Design the outer half of the fold in a drone's arm; 144 a year. The datum is the centre of the joint's face, square to the arm. The arm tube, 60.3 mm outside and 58.5 mm inside, starts 16.5 mm outboard; two 4 mm rivets cross its sides at 52 mm. A 6 mm pin lies level in the joint's face, 20 mm below the centre. The other half has two lugs round it, from 5 to 11 mm either side, with a 1 mm friction washer inside each and the pin's head or nut, up to 11 mm across, outside. A locking sleeve of 64.4 mm bore slides over the joint and must seat by 13 mm outboard, where it opens to 66.7 mm over a 64 x 1.5 mm O-ring. Two 6.5 mm leads and one of 4 mm pass just above the centre, through a glued-in plastic liner with rounded edges that takes up 2.5 mm all round. The arm folds down 90° to a stop. Thrust bends the locked joint upward with 86 N m; a hand on the folded arm puts 3.6 kN on the pin. It works outdoors.

A 3.6 kN pull on a 6 mm pin, in a lug that has only 8 mm between the washers, calls for 7075-T6. The part is turned first, since plug, cone and groove must share one axis, then milled from three sides and hard anodised against the sleeve's rubbing.

The plug is 58.35 mm across, which leaves a thin glue line in the tube. Its last 36 mm have a wall of 0.93 mm, about the tube's own. The tongue stands on a floor 8 mm thick, and its heel runs back into the rim.

The head starts at 64.2 mm, so that the sleeve slides over it, and widens to 66 mm between 8 and 13 mm from the face: the cone on which the sleeve wedges. The O-ring's groove follows.

Below the pin the face is cut back at 45°. The two halves then meet at 90° as the stop. Slots 12.2 mm deep beside the tongue clear the other lugs, and a window above the pin passes the leads.

The model, in build123d:

```python
"""Tongue knuckle. The origin is the centre of the joint's face; y is up, and outboard is -z."""

from math import atan, cos, degrees, radians, sin, sqrt
from build123d import *

PLUG_D, PLUG_L, PLUG_BORE, PLUG_BORE_R = 58.35, 42, 55.8, 3
PLUG_TAIL_BORE, PLUG_TAIL, PLUG_TAIL_TAPER = 56.5, 36, 4
PLUG_RIVET = 52
PLUG_RIVET_HOLE = 4.1
HEAD_L = 16.5
HEAD_FLOOR = 8
PILOT_D = 64.2
CONE_START, CONE_END, CONE_D = 8, 13, 66
LOCK_GROOVE = (13.5, 15.5)
LOCK_GROOVE_D = 64.2
FOLD_DROP = 20
FOLD_PIN_D = 6
LUG_R, LUG_TOP, LUG_HEEL, HEEL_R = 7.5, 6.5, 10, 5
TONGUE_HALF, FORK_HALF, LUG_PLAY, SLOT_DEPTH, SLOT_TOP = 4, 11, 0.15, 12.2, 7.8
PIN_WAY_D = 14
WINDOW_R = 26
WINDOW_LOW = -5
MILL_R = 3.3
UP = (0, 0, 1)
UNDER = (Align.CENTER, Align.CENTER, Align.MAX)
CUT = Mode.SUBTRACT
SIDES = (1, -1)


def at(point, way=UP, x_way=None):
    """A place whose z points the given way."""
    return Plane(origin=point, z_dir=way, x_dir=x_way).location


def polar(r, azimuth):
    return r * cos(radians(azimuth)), r * sin(radians(azimuth))


def outline(corners, plane=Plane.XY):
    """A face through corners (u, v), or (u, v, radius) where they are rounded."""
    turn = sum(a[0] * b[1] - a[1] * b[0] for a, b in zip(corners, corners[1:] + corners[:1]))
    with BuildSketch(plane) as face:
        Polygon(*[c[:2] for c in (corners if turn > 0 else corners[::-1])], align=None)
        for u, v, radius in [c for c in corners if len(c) > 2]:
            fillet(face.vertices().sort_by_distance((u, v, 0))[0], radius)
    return face.sketch


def turned(corners):
    """A solid of revolution about z through corners (radius, z)."""
    with BuildPart() as piece:
        revolve(outline(corners, Plane.XZ), Axis.Z)
    return piece.part


def holes(places, d, depth):
    """Cuts a hole down from each place."""
    with Locations(*places):
        Cylinder(d / 2, depth, align=UNDER, mode=CUT)


def across(y, z, side=1):
    """A place 100 out along x, looking away from the point (0, y, z)."""
    return at((100 * side, y, z), (side, 0, 0))


TONGUE_HEAD = [(PILOT_D / 2, LUG_R), (PILOT_D / 2, -CONE_START), (CONE_D / 2, -CONE_END), (CONE_D / 2, -LOCK_GROOVE[0]), (LOCK_GROOVE_D / 2, -LOCK_GROOVE[0]),
               (LOCK_GROOVE_D / 2, -LOCK_GROOVE[1]), (CONE_D / 2, -LOCK_GROOVE[1]), (CONE_D / 2, -HEAD_L)]
LUG_TOUCH = polar(LUG_R, 225 - degrees(atan(sqrt(2 * LUG_HEEL**2 - LUG_R**2) / LUG_R)))


def knuckle_blank(head):
    """The turned form: a hollow plug, whose tail is as thin as the tube and whose bore is rounded behind the lugs' heels, a head, and stock for the lugs beyond the joint's face at z = 0."""
    plug, bore, end = PLUG_D / 2, PLUG_BORE / 2, -HEAD_L - PLUG_L
    tail = [(PLUG_TAIL_BORE / 2, end), (PLUG_TAIL_BORE / 2, end + PLUG_TAIL), (bore, end + PLUG_TAIL + PLUG_TAIL_TAPER)]
    return turned([(0, -HEAD_FLOOR), (0, LUG_R), *head, (plug, -HEAD_L), (plug, end + 1), (plug - 0.5, end), *tail, (bore, -HEAD_FLOOR, PLUG_BORE_R)])


def lug_sketch():
    """The lug as seen along the pin: round, flat on top, with a heel that runs back to the rim."""
    with BuildSketch(Plane.YZ) as face:
        with Locations((-FOLD_DROP, 0)):
            Circle(LUG_R)
            add(outline([(-LUG_HEEL - 3, -LUG_HEEL - 3), (0, -LUG_HEEL - 3), (0, 0), LUG_TOUCH, (-LUG_HEEL, -LUG_HEEL, HEEL_R)]))
        with Locations((LUG_TOP - FOLD_DROP, 0)):
            Rectangle(10, 30, align=(Align.MIN, Align.CENTER), mode=CUT)
    return face.sketch


def knuckle_window(inset=0.0):
    with BuildSketch() as face:
        Circle(WINDOW_R - inset)
        with Locations((0, WINDOW_LOW + inset)):
            Rectangle(80, 40, align=(Align.CENTER, Align.MAX), mode=CUT)
        fillet(face.vertices(), 2 * MILL_R - inset)
    return face.sketch


def knuckle_slot(low, high):
    """The room for the other knuckle's lug between two values of x; it is so deep that the lug's heel clears its floor at the stop."""
    top = SLOT_TOP + MILL_R - FOLD_DROP
    return outline([(low, -45), (high, -45), (high, top, MILL_R), (low, top, MILL_R)])


TONGUE_LUGS = [(-TONGUE_HALF, TONGUE_HALF)]
TONGUE_SLOTS = [(TONGUE_HALF, FORK_HALF + LUG_PLAY), (-FORK_HALF - LUG_PLAY, -TONGUE_HALF)]
head = TONGUE_HEAD
lugs = TONGUE_LUGS
slots = TONGUE_SLOTS

with BuildPart() as piece:
    extrude(outline([(40, 0), (-FOLD_DROP, 0), (-FOLD_DROP - 18, -18), (-40, -70), (40, -70)], Plane.YZ), 40, both=True)
    for low, high in lugs:
        extrude(Pos(low, 0, 0) * lug_sketch(), high - low, dir=(1, 0, 0))
    add(knuckle_blank(head), mode=Mode.INTERSECT)
    extrude(knuckle_window(), -HEAD_FLOOR - 1, mode=CUT)
    for low, high in slots:
        extrude(knuckle_slot(low, high), SLOT_DEPTH, both=True, mode=CUT)
    holes([across(-FOLD_DROP, 0, side) for side in SIDES], PIN_WAY_D, 100 - FORK_HALF)
    holes([across(-FOLD_DROP, 0)], FOLD_PIN_D, 200)
    holes([across(0, -PLUG_RIVET)], PLUG_RIVET_HOLE, 200)

result = piece.part
```
